A toy knight's left hand is made in two halves, which shut round the wrist and the sword's grip. This is the outer half. The datum is the end of the cuff, on the wrist's axis; the seam plane holds both that axis and the grip's.

- Wrist: a hexagon 10.6 mm across flats, with a corner at the top, from 0 to 3.4 ahead, then a 13 mm flange to 4.6. The hand sits turned 11° on it, so the sword leans outward.
- Grip: a hexagon 10.4 across flats, with corners at front and back, 13 ahead, upright, with its foot 8.8 below the axis. A lug on its side, 6.3 from the seam, lies 8.9 to 10.5 above the axis. The hilt begins at 12.7.
- Inner half: two holes of 1.85 mm, 2.6 deep, 5.1 ahead and 8.8 above and below the axis.
- Two thin lamp leads pass from the hollow wrist into the grip.
- The sword weighs 10 g and may not turn or pull out. The shoulder slips at about 1 N at the grip.
- 100,000 a year.

Wrist and sword are both held by shape, so neither needs a screw or cement; only the two halves are cemented together. That calls for ABS, which is then painted silver.

At the back a wall about 3 mm thick fills the space before the wrist's flange, so the hand can't pull off. Its hexagon seat is cut 11° out of line with the seam. One corner in this half would then be undercut, so it is opened toward the seam, and the half still draws straight out.

Two webs of 1.4 mm seat the grip near its ends. The sword's lug is caught between the upper web and the top of the fist, which stops it both ways. The space between the webs leaves room for the leads.

Two 1.8 mm pins, 2 long, line up the halves. The bosses round them are 4.2 mm across and clear the wrist's flange by 0.2. Bosses of 4.6 mm would clear it by only 0.01, less than moulding can hold, and might keep the halves from shutting. The inner half's designer is asked for 4.2 mm bosses round its two holes too, as they meet the same flange. The outside is a clenched hand with 1.4 mm walls: four fingers, with a crease across the knuckles. In the grooves between the fingers the wall thins to about 0.8. It is 12.3 mm high above the axis, so it clears the hilt by 0.4.

The model, in FreeCAD:

```python
"""Left fist outer.

The datum, the end of the cuff, lies at y = -45.5 on the wrist's axis; ahead is -y, z runs up the grip, and this half lies at x > 0.
"""

import math
import FreeCAD as App
import Part
from FreeCAD import Vector

TRIM = 1.4
PIN_DRAFT = 0.6
END_DRAFT = 1.2
GLUE = 0.05
SWORD_Y = -58.5
WRIST_TWIST = 11
WRIST_Y = -45.5
WRIST_AF = 10.6
WRIST_L = 3.4
FIST_REACH, FIST_HIGH, FIST_H, FIST_PINS = -70, 12.3, 11.8, ((-50.6, 8.8), (-50.6, -8.8))
GRIP_AF = 10.4
GRIP_FOOT = -8.8


def slope(degrees):
    return math.tan(math.radians(degrees))


def polar(radius, degrees, u=0.0, v=0.0):
    return u + radius * math.cos(math.radians(degrees)), v + radius * math.sin(math.radians(degrees))


SIDE = App.Placement(Vector(0, 0, 0), App.Rotation(Vector(1, 1, 1), 120))  # (y, z), heights toward the robot's left


def ngon(across_flats, sides, turn=0.0, u=0.0, v=0.0):
    return [polar(across_flats / 2 / math.cos(math.pi / sides), turn + 360 * k / sides, u, v) for k in range(sides)]


def prism(points, way):
    """A closed polygon, extruded."""
    return Part.Face(Part.makePolygon(points + points[:1])).extrude(way)


def pad(outline, start, end, draft):
    """A box (y0, z0, y1, z1) from one x to another; it narrows by its draft."""
    y0, z0, y1, z1 = outline
    (low, a), (high, b) = sorted([(start, 0), (end, abs(end - start) * slope(draft))])
    wedge = Part.makeWedge(z0 + a, low, y0 + a, y0 + b, z0 + b, z1 - a, high, y1 - a, y1 - b, z1 - b)
    # The wedge tapers along its own y, which becomes x
    return wedge.transformed(SIDE.inverse().toMatrix())


def control_points(corners):
    """Each corner (u, h, blend), with a point on either side of it where its blend begins; blend 0 only guides the curve."""
    points = []
    for k, (u, h, blend) in enumerate(corners):
        for j in (k - 1, k, k + 1) if blend else (k,):
            if 0 <= j < len(corners):
                step = complex(*corners[j][:2]) - complex(u, h)
                points.append(complex(u, h) + (step * min(blend / abs(step), 0.38) if step else 0))
    return points


def stations(rows, count):
    """Sections at even steps, on curves that pass through the given rows and never overshoot them."""
    flat = [[s, *(v for p in control_points(corners) for v in (p.real, p.imag))] for s, corners in rows]
    steps = [math.hypot(b[0] - a[0], max(abs(v - u) for u, v in zip(a[1:], b[1:]))) for a, b in zip(flat, flat[1:])]
    rates = [[(v - u) / h for u, v in zip(a, b)] for a, b, h in zip(flat, flat[1:], steps)]
    slopes = [rates[0], *([2 * p * q / (p + q) if p * q > 0 else 0 for p, q in zip(a, b)] for a, b in zip(rates, rates[1:])), rates[-1]]
    out = []
    for i in range(count):
        s, k = i * sum(steps) / (count - 1), 0
        while k < len(steps) - 1 and s > steps[k]:
            s, k = s - steps[k], k + 1
        t, h = s / steps[k], steps[k]
        r = [(1 + 2 * t) * (1 - t) ** 2 * a + t * (1 - t) ** 2 * h * p + t * t * (3 - 2 * t) * b + t * t * (t - 1) * h * q
             for a, b, p, q in zip(flat[k], flat[k + 1], slopes[k], slopes[k + 1])]
        out.append((r[0], [complex(u, v) for u, v in zip(r[1::2], r[2::2])]))
    return out


def hull(rows, past, count):
    """Half a sculpted body on its parting plane, lofted through rows (station, corners).
    past carries it beyond the parting plane; its end faces have draft."""
    wires = []
    first, last = rows[0][0], rows[-1][0]
    for s, points in stations(rows, count):
        lean = slope(END_DRAFT) * (first + last - 2 * s) / (last - first)
        points[0], points[-1] = [p + (q - p) * (-past - p.imag) / (q - p).imag for p, q in (points[:2], points[:-3:-1])]
        spots = [Vector(p.imag, p.real, s + lean * p.imag) for p in points]
        n = len(spots)
        curve = Part.BSplineCurve()
        curve.buildFromPolesMultsKnots(spots, [4] + [1] * (n - 4) + [4], [float(k) for k in range(n - 2)], False, 3)
        wires.append(Part.Wire([curve.toShape(), Part.LineSegment(spots[-1], spots[0]).toShape()]))
    return Part.makeLoft(wires, True, False, False, 8)


def palm(inward=0.0):
    """A clenched hand, whose front swells in four fingers; inward gives the smooth room in it."""
    def row(z, by, groove=0.0):
        rear, front, high = WRIST_Y - 0.2 - 1.2 * by - inward, FIST_REACH + by + inward + groove, FIST_H - by - inward
        ahead = 0.6 * inward  # the room stays clear of the grooves
        return z, ((rear, 0, 9), (rear - 0.5, 0.6 * high, 9), (0.75 * rear + 0.25 * front, high, 9),
                   ((rear + front) / 2, high - 0.1 - 0.6 * groove, 0),
                   (0.2 * rear + 0.8 * front, high - 0.3 - groove - ahead, 0),
                   (front + 1.1 + ahead, 0.72 * (high - groove - ahead), 0), (front + 0.3 + ahead, 0.35 * high, 0), (front + ahead, 0, 9))
    top, finger = FIST_HIGH - inward, FIST_HIGH / 2 - 0.3
    ripple = [(k * finger / 2, 0.25 * (abs(k) == 3), 1.1 * (k % 2 == 0)) for k in range(-3, 4)] if not inward else [(-6.5, 0), (6.5, 0)]
    return hull([row(-top, 2.8), row(1.3 - top, 1.1), *(row(*r) for r in ripple), row(top - 1.3, 1.1), row(top, 2.8)],
                1 + inward, 14 if inward else 36)


def wrist_seat(twist):
    """A hexagon that sets the fist's turn on the wrist; the two corners next to the seam are opened toward it, for draft."""
    corners = []
    for k, (x, z) in enumerate(ngon(WRIST_AF + GLUE, 6, 90 + twist)):
        corners += [(-0.1 * x, 1.01 * z), (x, z)] if k % 3 == 0 else [(x, z)]
    return prism([Vector(x, -44, z) for x, z in corners], Vector(0, WRIST_Y - WRIST_L - 0.2 + 44, 0))


def fist_notches():
    """The wrist's seat, and the hexagon socket for the sword's grip."""
    foot = GRIP_FOOT - 0.2
    socket = prism([Vector(x, y, foot) for x, y in ngon(GRIP_AF + GLUE, 6, 30, 0, SWORD_Y)], Vector(0, 0, 14 - foot))
    return [wrist_seat(WRIST_TWIST), socket]


def boss(at):
    """A round boss that thickens toward the wall."""
    cone = Part.makeCone(2.1, 2.1 + 18 * slope(PIN_DRAFT), 18, Vector(*at, -4))
    return cone.transformed(SIDE.toMatrix())


def pin(at):
    """A round pin with a chamfer at its end."""
    post = Part.makeCylinder(0.9, 2.2, Vector(*at, -1.7))
    lead = Part.makeCone(0.6, 0.9, 0.3, Vector(*at, -2))
    return post.fuse(lead).removeSplitter().transformed(SIDE.toMatrix())


# Fingers, with a crease across their knuckles
part = palm()
crease_y = 0.4 * WRIST_Y + 0.6 * FIST_REACH
part = part.cut(pad((crease_y - 0.8, -FIST_HIGH, crease_y + 0.8, FIST_HIGH), FIST_H + 0.3, FIST_H - 0.65, 30))
part = part.cut(Part.makeBox(150, 300, 300, Vector(-150, -150, -150)))

# In the hollow: a thick seat for the wrist, webs that seat the grip, and two pins between the halves, whose bosses clear the wrist's flange by 0.2
webs = [(FIST_REACH - 2, z, SWORD_Y + 7.5, z + 1.4) for z in (GRIP_FOOT + 0.4, 7.2)]
seat = (WRIST_Y - WRIST_L + 0.3, -14, WRIST_Y + 1, 14)
inside = [pad(outline, -4, 14, -PIN_DRAFT) for outline in (*webs, seat)]
hollow = palm(TRIM).cut(inside + [boss(at) for at in FIST_PINS])
part = part.cut(hollow)
part = part.cut(fist_notches())
part = part.fuse([pin(at) for at in FIST_PINS])

result = part.removeSplitter()
Part.show(result)
```
